This part is the live core of a 24 kV cable bushing: epoxy is cast round it, and it carries 400 A, or 16 kA for 1 s, through the wall of an SF6 tank. Measured from the wall's outer face, the resin reaches from 70 mm inside to 162 mm outside, where the core must end flush and take the 14 mm contact pin of an EN 50181 type B cable connector, pushed in and pulled out along the axis. Inside, a copper strap 6 mm thick, with a rounded end 28 mm wide, lies with its underside on the core's axis and is held by an M10 bolt from above, 90 mm from the wall; nothing may reach further in than 115 mm, and 18,000 cores are needed a year.

Copper ETP rod of 22 mm is used as drawn, and only its ends and two grooves are machined, which matters at 18,000 a year. The core is 265 mm long.

At the inner end half the rod is milled away over 28 mm. The flat lies on the axis, where the strap needs it, and its step clears the strap's rounded end by 1 mm. The 11 mm of copper left takes the M10 thread, so no nut has to be held inside the tank. This half section is the narrowest that carries the whole current: 400 / 190 mm² = 2.1 A/mm², and 84 A/mm² at 16 kA.

The outer end has the 14 mm socket, 42 mm deep. Silver plating keeps the resistance of both joints low.

Pushing and pulling a connector loads the bond between copper and resin. Two grooves, 6 mm wide and 1 mm deep, let the epoxy lock in, one on each side of the wall. The inner end is rounded by 3 mm, because a sharp live edge in the gas would concentrate the field. The half-round rim of the milled step also stands in the gas, 5 mm clear of the resin, and milling the flat alone would leave it sharp. So it is rounded by 3 mm too, by the same end mill and in the same clamping.

The model, in CadQuery:

```python
"""Bushing conductor. z = 0 is the wall's outer face, +z leads out of the tank, and +y is up."""

import cadquery as cq

STRAP_BOLT = 90
CONDUCTOR_D, PAD_END, PAD_LONG, KEY_D, KEY_WIDE = 22, 13, 28, 20, 6

CONE_TIP = 162
SOCKET_D = 14
SOCKET_DEEP = 42
EDGE_R = 3  # on the inner end and on the rim of the milled step, which stand in the gas
CABLE_KEYS = (-62, 104)  # grooves that lock the conductor in its resin


def recess(d, z0, z1, outer=40):
    """A square groove, down to the diameter d."""
    return cq.Workplane("XY", origin=(0, 0, z0)).circle(outer / 2).circle(d / 2).extrude(z1 - z0)


def keyed_rod(top, bolt, keys=()):
    end = -bolt - PAD_END
    rod = (
        cq.Workplane("XY", origin=(0, 0, end))
        .circle(CONDUCTOR_D / 2)
        .extrude(top - end)
        .faces("<Z")
        .edges()
        .fillet(EDGE_R)
    )
    for z in keys:
        rod = rod.cut(recess(KEY_D, z, z + KEY_WIDE))
    return rod


def conductor(rod, top, bolt):
    """A copper core: the socket of cone B in its outer end, and its inner end milled to a tapped pad."""
    r, end = CONDUCTOR_D / 2, -bolt - PAD_END
    socket = cq.Workplane("XY", origin=(0, 0, top)).circle(SOCKET_D / 2).extrude(-SOCKET_DEEP)
    step = cq.Workplane("XY", origin=(0, 0, end + PAD_LONG)).circle(r).extrude(r).faces("<Z").edges().fillet(EDGE_R)
    pad = cq.Workplane("XY").box(2 * r + 2, r + 1, PAD_LONG + EDGE_R, centered=False).translate((-r - 1, 0, end))
    pad = pad.cut(step)  # what is milled away leaves the step with a rounded rim
    tapping = cq.Workplane("XZ", origin=(0, 0, -bolt)).circle(10 / 2).extrude(r)
    return rod.cut(socket).cut(pad).cut(tapping)


def make_bushing_conductor():
    return conductor(keyed_rod(CONE_TIP, STRAP_BOLT, CABLE_KEYS), CONE_TIP, STRAP_BOLT)


result = make_bushing_conductor()
```
